Customers plug the power cable into this socket on a servo motor's encoder cover. Datum: centre of its underside, z outwards; mm.

- Cover: flat seat at z −1.2, with room for 23 × 16. In its middle is a window for the pins, 7.7 square with corners of radius 1.75, turned 45°. A sponge gasket, 2 thick, is squeezed to 1.2 between them.
- Two M2 screws into the cover at (−8.3, 5) and (8.3, −5).
- Four pins, 1.5 across with 2.1 collars, on radius 3 at 0°, 90°, 180° and 270°, held for good. Collars start at z −1.6, or −0.6 for earth at 0°. Tips reach 6.2 and 7.2.
- Inside the motor, a plug takes the pins' tails from z −4.2 down.
- The cable's plug seals on the rim at z 8.4. Its two M2 screws go into 3 × 3 inserts at (5.8, 4.3) and (−5.8, −4.3). It must fit one way only.
- 200 V, 5.4 A, 16.9 A peak; fingers must not brush the pins.
- 30,000 a year.

Pins held for good and a mouth that fits one way both point to a moulding, formed round the pins. Flame-retardant, glass-filled PBT insulates 200 V and holds the inserts.

The foot is 21 × 15.2 mm and only 2.2 mm thick. Two stops, 1.2 mm high round the screws, set the sponge's squeeze, so tightening can't bow the foot. A neck below it reaches z = −2.5 and buries the collars, giving 3.7 mm of plastic along each pin.

The shroud stands to z = 8.4, which sinks even the earth pin by 1.2 mm. Two of its corners step in to clear the socket's own screws, and the other two stand out to carry the plug's inserts. Inside, the mouth runs into a slot at one end only, which keys the plug. A 0.55 mm chamfer leads it in.

The part in build123d (millimetres):

```python
"""Power socket. A keyed shroud with a lead-in, on a foot; two stops limit the gasket's squeeze."""

import math
from build123d import *

GASKET_GAP = 1.2
MOULD_DRAFT = 1
M2_CLEAR = 2.4
INSERT_D = 3
INSERT_HOLE_L = 3.9
POWER_FOOT, POWER_SHROUD, POWER_WALL, MOUTH_CHAMFER = (21, 15.2, 2.2), (17, 12.2, 6.2), 1.3, 0.55
POWER_SCREW_AT, POWER_RELIEF_R, POWER_BOSS_AT, PLUG_BOSS_R = (-8.3, 5), 2.2, (5.8, 4.3), 2.7
POWER_PIN_R, POWER_PIN_ANGLES, POWER_NECK_R, POWER_NECK_L = 3, (90, 270, 180, 0), 1.55, 2.5
STOP_D = 4
POWER_SCREW_SEAT, POWER_FLOOR_Z = 1.6, 1.2
POWER_PIN, POWER_PIN_Z = (1.5, 2.1, 0.8, 7, 7.6), -1.6  # diameter, collar, its height, mating end, tail; moulded in
EARTH_AHEAD = 1  # the earth pin makes first and breaks last


def tan(degrees):
    return math.tan(math.radians(degrees))


def polar(r, degrees):
    return r * math.cos(math.radians(degrees)), r * math.sin(math.radians(degrees))


def turned(point, degrees):
    return polar(math.hypot(*point), math.degrees(math.atan2(point[1], point[0])) + degrees)


CONTACTS = [polar(POWER_PIN_R, a) for a in POWER_PIN_ANGLES]  # U, V, W, earth
POWER_PINS = [(*place, POWER_PIN_Z + EARTH_AHEAD * (k == 3)) for k, place in enumerate(CONTACTS)]
POWER_SCREWS, POWER_BOSSES = ([place, turned(place, 180)] for place in (POWER_SCREW_AT, POWER_BOSS_AT))
POWER_TOP = POWER_FOOT[2] + POWER_SHROUD[2]


def level(z):
    return Plane.XY.offset(z)


def outline(points, plane=Plane.XY):
    """A polygon; a third number rounds that corner."""
    with BuildSketch() as flat:
        Polygon(*[p[:2] for p in points], align=None)
        for x, y, radius in (p for p in points if len(p) == 3):
            fillet(flat.vertices().sort_by_distance((x, y, 0))[0], radius)
    face = flat.face()
    return plane * (face if face.normal_at().Z > 0 else -face)


def half_section(points):
    """Points (r, z) to revolve about the axis."""
    return outline(points, Plane.XZ)


def box_sketch(size, radius, at=(0, 0)):
    with BuildSketch() as sketch:
        with Locations(at):
            RectangleRounded(size[0], size[1], radius)
    return sketch.sketch


def drafted(sketch, plane, depth, angle, edge=0):
    """A sketch drawn out of a plane with draft, toward -z of the plane if depth is negative; edge rounds the far end."""
    way = plane.z_dir * math.copysign(1, depth)
    along, solids = Axis(plane.origin, way), []
    for face in (plane * sketch).faces():
        solid = Solid.extrude(face, way * abs(depth))
        solid = solid.draft(solid.faces().sort_by(along)[1:-1], Plane(plane.origin, z_dir=way), angle)
        solids.append(solid.fillet(edge, solid.faces().sort_by(along)[-1].edges()) if edge else solid)
    return solids


def cone(d, z, depth, draft):
    """A drafted boss or core pin that is d across at z, and narrows over depth."""
    return revolve_tool([(0, z), (d / 2, z), (d / 2 - abs(depth) * tan(draft), z + depth), (0, z + depth)])


def revolve_tool(points):
    return Solid.revolve(half_section(points), 360, Axis.Z)


def power_neck(play=0):
    """Follows the four pins."""
    with BuildSketch() as neck:
        r = POWER_NECK_R + play
        RectangleRounded(*[POWER_PIN_R * math.sqrt(2) + 2 * r] * 2, r, rotation=45)
    return neck.sketch


def shroud_outline():
    """Two corners step in for the socket's own screws, and two stand out for the plug's inserts."""
    x, y = (v / 2 for v in POWER_SHROUD[:2])
    step_x, step_y = (abs(v) - POWER_RELIEF_R for v in POWER_SCREW_AT)
    boss_x, boss_y = POWER_BOSS_AT[0] - PLUG_BOSS_R, POWER_BOSS_AT[1] + PLUG_BOSS_R
    half = [(x, -step_y, 0.5), (x, boss_y, 1), (boss_x, boss_y, 0.4), (boss_x, y, 0.4), (-step_x, y, 0.5), (-step_x, step_y, 0.5)]
    return outline(half + [(-a, -b, r) for a, b, r in half])


def power_mouth():
    """It runs out into a slot at one end only, which keys the plug."""
    x, y = (v / 2 - POWER_WALL for v in POWER_SHROUD[:2])
    step_x, step_y = (abs(v) - POWER_RELIEF_R - POWER_WALL for v in POWER_SCREW_AT)
    boss_r = INSERT_D / 2 + POWER_WALL
    boss_x, boss_y = (v - boss_r for v in POWER_BOSS_AT)
    return outline([(-boss_x, -y, 0.6), (step_x, -y, 0.6), (step_x, -step_y, 1), (x, -step_y, 0.6), (x, boss_y, 0.6), (boss_x, boss_y, boss_r - 0.3), (boss_x, y, 0.6),
                    (-step_x, y, 0.6), (-step_x, -boss_y, 0.6), (-boss_x, -boss_y, 1)])


def socket_corners(r):
    """The two corners of the foot, out from its screws."""
    with BuildSketch() as corners:
        with Locations(*[(x + math.copysign(r, x), y + math.copysign(r, y)) for x, y in POWER_SCREWS]):
            RectangleRounded(4 * r, 4 * r, r)
    return corners.sketch


def pin_profile(d, collar, collar_h, mating, shank):
    """A contact pin with a lead-in at each end; the collar on z = 0 anchors it in the moulding."""
    r, tip = d / 2, collar_h + mating
    return [(0, -shank), (0.75 * r, -shank), (r, 0.4 * r - shank), (r, 0), (collar / 2, 0), (collar / 2, collar_h), (r, collar_h), (r, tip - 0.6 * r), (0.65 * r, tip), (0, tip)]


def make_power_pin():
    with BuildPart() as pin:
        revolve(half_section(pin_profile(*POWER_PIN)))
    return pin.part


foot = POWER_FOOT[2]
with BuildPart() as socket:
    add(drafted(box_sketch(POWER_FOOT, 2), level(0), foot, MOULD_DRAFT, 0.4))
    add(drafted(shroud_outline(), level(foot), POWER_TOP - foot, 0.6))
    add(drafted(power_mouth(), level(POWER_TOP), POWER_FLOOR_Z - POWER_TOP, 0.6, 0.3), mode=Mode.SUBTRACT)
    chamfer(socket.faces().sort_by(Axis.Z)[-1].inner_wires()[0].edges(), MOUTH_CHAMFER)
    with Locations(*POWER_BOSSES):
        add(cone(INSERT_D, POWER_TOP, -INSERT_HOLE_L - 1, 0), mode=Mode.SUBTRACT)
    add(drafted(power_neck(), level(0), -POWER_NECK_L, MOULD_DRAFT))
    with Locations(*POWER_SCREWS):
        add(cone(STOP_D - 0.2, 0, -GASKET_GAP, 3))
        Hole(M2_CLEAR / 2 - 0.1)
    add(drafted(socket_corners(POWER_RELIEF_R - 0.1), level(foot), POWER_SCREW_SEAT - foot, 3), mode=Mode.SUBTRACT)
    with Locations(*POWER_PINS):
        add(make_power_pin(), mode=Mode.SUBTRACT)

result = socket.part
```
